At the top of a ball lift, a powered roller rolls 178 mm foam balls along a curved clear sheet, and two of these parts hold the sheet in place, one near each edge of the balls' lane. The datum is the roller's axis, with angles measured up from horizontal. The sheet's inner face has a radius of 182 mm from 85 down to 35 degrees. Each rib hangs from a 25 mm wide upright bar centred on x = 0, with 5.5 mm holes 155 and 173 mm above the axis. A flat side guard lies between bar and rib, with 4.5 mm holes at radius 176 mm, at 70 and 48 degrees. Near the ribs no ball reaches beyond a radius of 131 mm. Allow 50 N outward at the free end. Two are needed a year.

The rib is a curved bracket fixed at one end, so I cut it by laser from 8 mm 6061-T6 plate. That thickness lets M4 screws enter its edge with 2 mm of metal on either side.

The outer edge follows the sheet's 182 mm radius, so the sheet takes its curve from the rib. Three M4 holes enter that edge radially at 80, 60 and 40 degrees, clear of the two M4 holes for the guard.

Most of the arm is 12 mm deep. The weakest place is the screw hole at 60 degrees, where only 4 mm of the thickness is left. With 50 N at the tip the moment there is about 3.7 N m, which gives 39 MPa.

Toward the bar the rib deepens into a foot that takes both M5 threads. The foot's lowest corner is 146 mm from the axis, 15 mm clear of the balls. All the threads are in the rib, so no loose nuts are needed inside the lane.

The part in CadQuery (millimetres):

```python
"""Hood rib. About the roller's axis. It holds the hood, which is the curved sheet, against the ball."""

import math
import cadquery as cq

BAR = 25
HALF = BAR / 2
HOOD_R = 182
HOOD_FROM = 85
HOOD_ANGLE = 50
HOOD_SCREW_TURNS = (5, 25, 45)  # from the hood's upper edge
RIB_T, RIB_DEEP, RIB_FOOT, RIB_SCREWS, CHEEK_SCREW_ANGLES = 8, 12, 146, [(0, 155), (0, 173)], (70, 48)


def polar(r, angle):
    return r * math.cos(math.radians(angle)), r * math.sin(math.radians(angle))


def cut_radial_holes(body, places, r, d, depth):
    """Holes toward the z axis, from the radius r. places: (angle, z)."""
    for angle, z in places:
        plane = cq.Plane(origin=(*polar(r, angle), z), xDir=(0, 0, 1), normal=(*polar(1, angle), 0))
        body = body.cut(cq.Workplane(plane).circle(d / 2).extrude(-depth))
    return body


HOOD_TO = HOOD_FROM - HOOD_ANGLE
HOOD_BACK = (-HALF, math.sqrt(HOOD_R ** 2 - HALF ** 2))
RIB_THREADS = [HOOD_FROM - turn for turn in HOOD_SCREW_TURNS]
CHEEK_SCREWS = [polar(HOOD_R - RIB_DEEP / 2, a) for a in CHEEK_SCREW_ANGLES]

inside = HOOD_R - RIB_DEEP
rib = (
    cq.Workplane("XY")
    .moveTo(*HOOD_BACK)
    .threePointArc(polar(HOOD_R, 65), polar(HOOD_R, HOOD_TO))
    .lineTo(*polar(inside, HOOD_TO))
    .threePointArc(polar(inside, (HOOD_TO + 64) / 2), polar(inside, 64))
    .lineTo(-HALF, RIB_FOOT)
    .close()
    .extrude(RIB_T)
    .edges("|Z")
    .fillet(3)
)
for points, d in ((RIB_SCREWS, 5), (CHEEK_SCREWS, 4)):
    rib = rib.cut(cq.Workplane("XY").pushPoints(points).circle(d / 2).extrude(RIB_T))
for d, depth in ((4, RIB_DEEP + 2), (3.3, RIB_DEEP + 5)):
    rib = cut_radial_holes(rib, [(a, RIB_T / 2) for a in RIB_THREADS], HOOD_R, d, depth)

result = rib
```
